Leads from a control cabinet run along the top of a machine frame and then drop in a free loop to a moving arm. Design the short support that carries them along the rear beam to the point where they drop.

Datum: the beam's inner face, at its lower edge, in the middle of the run. The beam is 100 mm high. It has M6 threads at x = ±100, 70 mm up. Cables and air tubes lie in seven lanes at 16 mm pitch, the first 12 mm from the beam; the thickest is 13 mm. They must be tied down, because the loop tugs at them in every cycle; allow 100 N in all, 60 mm out from the beam. The run needs about 300 mm of support. Damp hall, one per machine, twelve a year.

Seven lanes at 16 mm pitch put the last one 108 mm from the beam, so the floor is 120 mm wide. A folded channel suits that: a 90 mm back wall against the beam, the floor, and a 40 mm front wall that keeps the leads in.

I cut it by laser from 1.52 mm 304 and fold it three-sided, 300 mm long. Stainless needs no paint in the damp. 100 N at 60 mm bend the back fold with 6,000 N mm; 300 mm of this sheet has a modulus of 115 mm³, so 52 MPa.

Two 6.6 mm holes, 70 mm above the floor, meet the beam's threads and stay above the leads, where a driver reaches them. At x = ±100 the floor has seven pairs of small slots for ties, one pair per lane: 6 mm long along the beam, 3 mm wide, their middles 4 mm to either side of the lane's. A 4.8 mm tie loops round the lead and the 5 mm of steel between the two. A single slot of 60 x 8 mm across the floor, from 30 to 90 mm out, would hold no lead down: a tie that goes down and up through the same slot has no steel in its loop and pulls straight out, and the lanes at 12, 28, 92 and 108 mm would lie beyond or across the slot's ends.

The part in CadQuery (millimetres):

```python
"""Rear tray."""

import math
import cadquery as cq

GAUGE_16 = 1.52
CLEAR = {4: 4.5, 5: 5.5, 6: 6.6, 8: 9, 10: 11, 12: 13.5, 14: 15.5, 16: 17.5}
TRAY_SECTION = [(0, 90), (0, 0), (120, 0), (120, 40)]
TRAY_SCREW_H = 70
REAR_TRAY_L = 300
REAR_TRAY_HOLES = (-100, 100)
LANE_Y = range(12, 109, 16)
TIE_SLOT, TIE_SLOT_PITCH = (6, 3), 8


def mid(size, centre=0):
    return centre - size / 2, centre + size / 2


def grid(us, vs):
    return [(u, v) for u in us for v in vs]


def bend_radius(thickness):
    return math.ceil(1.3 * thickness)


length = REAR_TRAY_L
stations = REAR_TRAY_HOLES

(back, back_top), _, (front, _), (_, front_top) = TRAY_SECTION
inner = [
    (front - GAUGE_16, front_top),
    (front - GAUGE_16, GAUGE_16),
    (back + GAUGE_16, GAUGE_16),
    (back + GAUGE_16, back_top),
]

tray = (
    cq.Workplane("YZ", origin=(-length / 2, 0, 0))
    .polyline(TRAY_SECTION + inner)
    .close()
    .extrude(length)
)
# Inside of the bends, then the outside
tray = tray.edges("|X").edges(">>Z[1]").fillet(bend_radius(GAUGE_16))
tray = tray.edges("|X").edges("<Z").fillet(bend_radius(GAUGE_16) + GAUGE_16)

screw_holes = (
    cq.Workplane("XZ")
    .pushPoints(grid(stations, [TRAY_SCREW_H]))
    .circle(CLEAR[6] / 2)
    .extrude(-GAUGE_16)
)

# A pair of slots to each lane; a cable tie loops round the steel between them
tie_slot_y = [y for lane in LANE_Y for y in mid(TIE_SLOT_PITCH, lane)]
tie_slots = (
    cq.Workplane("XY")
    .pushPoints(grid(range(50 - length // 2, length // 2, 200), tie_slot_y))
    .slot2D(*TIE_SLOT)
    .extrude(GAUGE_16)
)

result = tray.cut(screw_holes).cut(tie_slots)
```
